The idler of a rubber track is pushed forward by a strong spring round an M16 stainless rod. This part pulls the rod back, so that the spring can be compressed and released in a site workshop without a press.

Distances run forward from the rear face of a fixed stop plate, which the part pulls against.

- Stop plate: 10 thick, with a 23 mm hole.
- Behind it: a spanner window 44 long and 56 high, which must also take an 8 mm lock nut.
- Ahead of it: a spring seat with a 22.5 bore that ends at 82.
- Rod's rear end: at +52 with the spring free, at −35 in service, and at −75 for a belt change. The rod must be able to pass right through.
- Pull: up to 7.6 kN, while being turned.
- Sandy water; it must not seize on the rod after months.
- Quantity: 60 a year.

With the spring free, the rod ends 52 ahead of the plate, so an ordinary nut can't reach it. I make a long nut: a hexagon head behind the plate and a shank of 22 × 80 that goes through it. The shank catches the rod with 80 − 52 = 28 mm of thread.

Only the front 35 mm is tapped M16. The rest is drilled to 17, so the rod runs through freely as it is drawn back.

Phosphor bronze doesn't gall on stainless steel under load, where a stainless nut could. Round the 17 bore the shank keeps 153 mm², so 7.6 kN gives 50 MPa. The head is 27 across flats and 20 long. It bears on about 216 mm² round the hole, at 35 MPa, and leaves room in the window for the lock nut.

It is sawn from hexagon bar, so the flats come free and only the shank is turned.

The part in build123d (millimetres):

```python
"""Sleeve nut."""

from build123d import *

UP = (0, 0, 1)
DOWN = (0, 0, -1)
PITCH = {3: 0.5, 5: 0.8, 6: 1, 8: 1.25, 10: 1.5, 12: 1.75, 16: 2}
TAP_DRILL = {3: 2.5, 5: 4.2, 6: 5, 8: 6.8, 10: 8.5, 12: 10.2, 16: 14}
CLEAR = {3: 3.4, 5: 5.5, 6: 6.6, 8: 9, 10: 11, 16: 17}


def drilled(points, z, d, depth, along=DOWN):
    """Holes from the face at height z, or from points in space if z is None."""
    return [{"at": [*p] if z is None else [*p, z], "along": [*along], "d": d, "depth": depth} for p in points]


def tapped(points, z, size, length, along=DOWN, pitch=None, through=False):
    """Tapped holes. length: of the thread, or of the wall that it runs through."""
    lead = pitch or PITCH[size]
    thread = length + 2.5 * lead * through
    core = size - pitch if pitch else TAP_DRILL[size]
    return [{**hole, "tap": size, "tap_depth": thread, "pitch": lead} for hole in drilled(points, z, core, thread + 2 * lead, along)]


SLEEVE_NUT_HEAD, SLEEVE_NUT_D, SLEEVE_NUT_L, SLEEVE_NUT_THREAD = (27, 20), 22, 80, 35
SLEEVE_NUT = [(0, -SLEEVE_NUT_HEAD[1]), (SLEEVE_NUT_HEAD[0] + 5, -SLEEVE_NUT_HEAD[1], 2.5), (SLEEVE_NUT_HEAD[0] + 5, 0), (SLEEVE_NUT_D, 0), (SLEEVE_NUT_D, SLEEVE_NUT_L, 1), (0, SLEEVE_NUT_L)]
SLEEVE_NUT_HOLES = tapped([(0, 0)], SLEEVE_NUT_L, 16, SLEEVE_NUT_THREAD, through=True)
SLEEVE_NUT_HOLES += drilled([(0, 0)], -SLEEVE_NUT_HEAD[1], CLEAR[16], SLEEVE_NUT_HEAD[1] + SLEEVE_NUT_L - SLEEVE_NUT_THREAD, UP)


def chamfered(profile):
    """(radius, z) round a turned section from its corners (diameter, z) or (diameter, z, chamfer)."""
    corners, points = [Vector(p[0] / 2, p[1]) for p in profile], []
    for k, p in enumerate(profile):
        near = [corners[k - 1], corners[(k + 1) % len(profile)]] if len(p) > 2 else []
        points += [corners[k] + (other - corners[k]).normalized() * p[2] for other in near] or [corners[k]]
    return [(p.X, p.Y) for p in points]


def half_section(profile):
    with BuildSketch(Plane.XZ, mode=Mode.PRIVATE) as section:
        with BuildLine():
            Polyline(*chamfered(profile), close=True)
        make_face()
    return section.sketch


def hexagon(across, z0, z1, mode=Mode.ADD):
    with BuildSketch(Plane.XY.offset(z0), mode=Mode.PRIVATE) as section:
        RegularPolygon(across / 2, 6, major_radius=False)
    extrude(section.sketch, z1 - z0, mode=mode)


def drill(holes):
    """Cuts a table of holes into the piece: each to its drill's point, threads at their major diameter."""
    tools = []
    for hole in holes:
        d = hole.get("ream", hole["d"])
        wide, deep = hole.get("tap") or hole.get("countersink", d), hole.get("tap_depth", 0)
        entry = [(wide, deep), (d, deep)] if deep else [(wide, 0), (d, (wide - d) / 2)] if wide > d else []
        profile = [(0, -1), (wide, -1), *entry, (d, hole["depth"]), (0, hole["depth"] + 0.3 * d)]
        tools.append(Plane(hole["at"], z_dir=hole["along"]) * Solid.revolve(half_section(profile).face(), 360, Axis.Z))
    add(tools, mode=Mode.SUBTRACT)


with BuildPart() as piece:
    revolve(half_section(SLEEVE_NUT), Axis.Z)
    hexagon(SLEEVE_NUT_HEAD[0], -SLEEVE_NUT_HEAD[1], SLEEVE_NUT_L, Mode.INTERSECT)
    drill(SLEEVE_NUT_HOLES)

result = piece.part
```
